The crest is an orange band over the crown of a robot's grey cap. It gives the head its character and closes an opening in the cap. Make one.

All positions are from the floor, on the neck's axis, with −y to the front. The cap's surface is |x/a|² + |y/b|^2.9 = 1, with s = (z−450)/144 and a = 129(1−s³)^(1/2.8). At the front b = 124(1−s^2.7)^(1/2.8); at the rear 126 replaces 124.

The opening is 28 mm wide (x ±14) and runs from y −56 to 66. In front of it sits an 18 mm camera ring, centred at y −89, z 569.5; leave it free. The whole robot may be 660 mm tall, and the cap's top is at z 593.8.

Nothing loads it beyond a hand resting on the head. It will be filmed from above.

Filmed from above, the band has to follow the crown without a visible gap. I sinter it in PA12 to the cap's own surface, paint it orange and glue it on. Building it on edge keeps layer steps off the face that the camera sees.

It is 48 mm wide and runs from y −73 to 80. That laps the opening by 10 mm on each side, 17 mm in front and 14 mm behind, which is enough land for glue all round. The front end stays about 11 mm from the camera ring, measured along the surface.

The back stands 0.05 mm off the cap for the bond line, and the face 1.5 mm. The band is therefore 1.45 mm thick and brings the robot to 595 mm. It spans only 28 mm unsupported. Across that span the crown is all but flat, so the thickness alone carries a hand: 50 N spread over 50 mm of the band's length stresses it to 10 MPa, where PA12 bears over 40, and bends it by about 0.7 mm even if the glued edges only rested on the cap.

The model, in CadQuery:

```python
"""Crest."""

import math
import cadquery as cq


class Skin:
    """A rounded outer body. Fullness 2 is an ellipse, 6 is nearly square; "grow" stands off from the surface."""

    def __init__(self, half, waist, rise, drop, upper, lower, front, back, bottom, top, middle=0):
        self.half = half  # from the middle to the side, the front and the back, at the waist
        self.waist = waist  # height of the largest section
        self.rise = rise  # from the waist to where the curve would close, above and below
        self.drop = drop
        self.upper = upper  # fullness of side, front and back above the waist, and of the crown
        self.lower = lower
        self.front = front  # fullness of the plan, across and along
        self.back = back
        self.bottom = bottom  # the flat ends
        self.top = top
        self.middle = middle

    def radii(self, z, grow=0.0):
        span, (*powers, crown) = (self.rise, self.upper) if z > self.waist else (self.drop, self.lower)
        s = min(abs(z - self.waist) / (span + grow), 0.99999)
        return [(h + grow) * (1 - s**p) ** (1 / crown) for h, p in zip(self.half, powers)]

    def level(self, p, grow=0.0):
        """Under 1 inside the surface, over 1 outside."""
        side, front, back = self.radii(p.z, grow)
        depth, (across, along) = (back, self.back) if p.y > self.middle else (front, self.front)
        return abs(p.x / side) ** across + abs((p.y - self.middle) / depth) ** along

    def reach(self, start, way, grow=0.0):
        """Where a line from a point inside leaves the surface."""
        start, way, near, far = cq.Vector(start), cq.Vector(way).normalized(), 0, 300
        for _ in range(32):
            half = (near + far) / 2
            near, far = (half, far) if self.level(start + way * half, grow) < 1 else (near, half)
        return start + way * near

    def ring(self, z, grow=0.0, count=40):
        """The outline at one height."""
        side, front, back = self.radii(z, grow)
        turns = [2 * math.pi * (k + 6) / count for k in range(count)]
        ways = [(side * math.cos(t), (back if math.sin(t) > 0 else front) * math.sin(t), 0) for t in turns]
        points = [self.reach((0, self.middle, z), way, grow) for way in ways]
        return cq.Wire.assembleEdges([cq.Edge.makeSpline(points, periodic=True, parameters=list(range(count + 1)))])

    def solid(self, grow=0.0, rows=22):
        """Lofted through outlines that lie evenly along the profile."""
        low, high = self.bottom - grow, self.top + grow
        fine = [low + (high - low) * (1 - math.cos(math.pi * k / 600)) / 2 for k in range(601)]
        profile = [(z, self.radii(z, grow)[0]) for z in fine]
        run = [0]
        for a, b in zip(profile, profile[1:]):
            run.append(run[-1] + math.dist(a, b))
        heights = [low]
        for k in range(1, rows - 1):
            s = run[-1] * k / (rows - 1)
            i = sum(r <= s for r in run) - 1
            heights.append(fine[i] + (fine[i + 1] - fine[i]) * (s - run[i]) / (run[i + 1] - run[i]))
        heights.append(high)
        return cq.Solid.makeLoft([self.ring(z, grow) for z in heights])


GLUE = 0.05  # bond line under plates and trims
HEAD = Skin(half=(129, 124, 126), waist=450, rise=144, drop=72, upper=(3, 2.7, 2.7, 2.8), lower=(2, 2.2, 2.2, 4),
            front=(2, 2.9), back=(2, 2.9), bottom=385, top=593.8)
CAP_SEAM = 553

crest = (
    cq.Workplane("XY", origin=(0, -73, CAP_SEAM + 10))
    .box(2 * 24, 73 + 80, 620 - (CAP_SEAM + 10), centered=(True, False, False))
    .intersect(cq.Workplane(obj=HEAD.solid(1.5)))
    .cut(cq.Workplane(obj=HEAD.solid(GLUE)))
)

result = crest
```
